- Each robot has two round sheet covers, and one of these holds each of them by its centre: 800 a year.
- The cover is 3 mm steel with a Ø17.5 hole. It lies on a Ø60 boss, tapped M16 to a depth of 23 mm from the boss's face.
- The sheet must be pressed flat onto the boss.
- It sits on the outside of a moving arm, so it should stand out little and have nothing to catch on.
- Fitters remove it with a hand tool at inspections.
- Load: clamping force only. Dust and weld spatter.

A standard M16 cap screw has a head 16 mm high and would need a large washer. This screw joins both in a flat head, Ø52 x 4 mm, which spreads the clamping over most of the Ø60 boss. It is turned from C45 bar.

The shank is 22 mm long. Less the 3 mm cover it reaches 19 mm into the 23 mm thread, so it cannot bottom. A Ø13 groove, 4.5 mm long, lets the thread run out under the head, and 17.5 mm of thread engages.

A 4 mm head is too thin for a deep hexagon socket. Two Ø4 holes, 34 mm apart, take a pin spanner instead. Blind holes 1.5 mm deep would hold less than half the pin's diameter, and the spanner would slip out of a tight screw. So they are drilled right through the head, which gives the pins its full 4 mm, as much as their diameter; the cover closes them from below.

The model, in FreeCAD:

```python
"""Cover screw."""

import FreeCAD as App
import Part
from FreeCAD import Vector

Z = Vector(0, 0, 1)
STOCK = 3
EDGE = 0.5
RELIEF = 4.5  # length of the run-out groove of a turned thread

COVER_SCREW = (-22, [(16, 0), (52, 4)])  # start, steps along Z as (diameter, end)
COVER_SCREW_RELIEF = (13, -RELIEF, 0)

start, ((shank_d, shoulder), (head_d, top)) = COVER_SCREW
root, groove_start, groove_end = COVER_SCREW_RELIEF
shank_r, head_r = shank_d / 2, head_d / 2

# (radius, z) of the turned piece, with a chamfer on each edge that stands out
points = [
    (0, start),
    (shank_r - EDGE, start),
    (shank_r, start + EDGE),
    (shank_r, groove_start),
    (root / 2, groove_start),
    (root / 2, groove_end),
    (head_r - EDGE, shoulder),
    (head_r, shoulder + EDGE),
    (head_r, top - EDGE),
    (head_r - EDGE, top),
    (0, top),
]
section = Part.Face(Part.makePolygon([Vector(r, 0, z) for r, z in points + points[:1]]))
screw = section.revolve(Vector(0, 0, 0), Z, 360)

# pin spanner
COVER_SCREW_HOLES = [
    Part.makeCylinder(4 / 2, STOCK + top + 1, Vector(side * 17, 0, top + STOCK), -Z)  # right through the head
    for side in (-1, 1)
]

result = screw.cut(COVER_SCREW_HOLES)
Part.show(result)
```
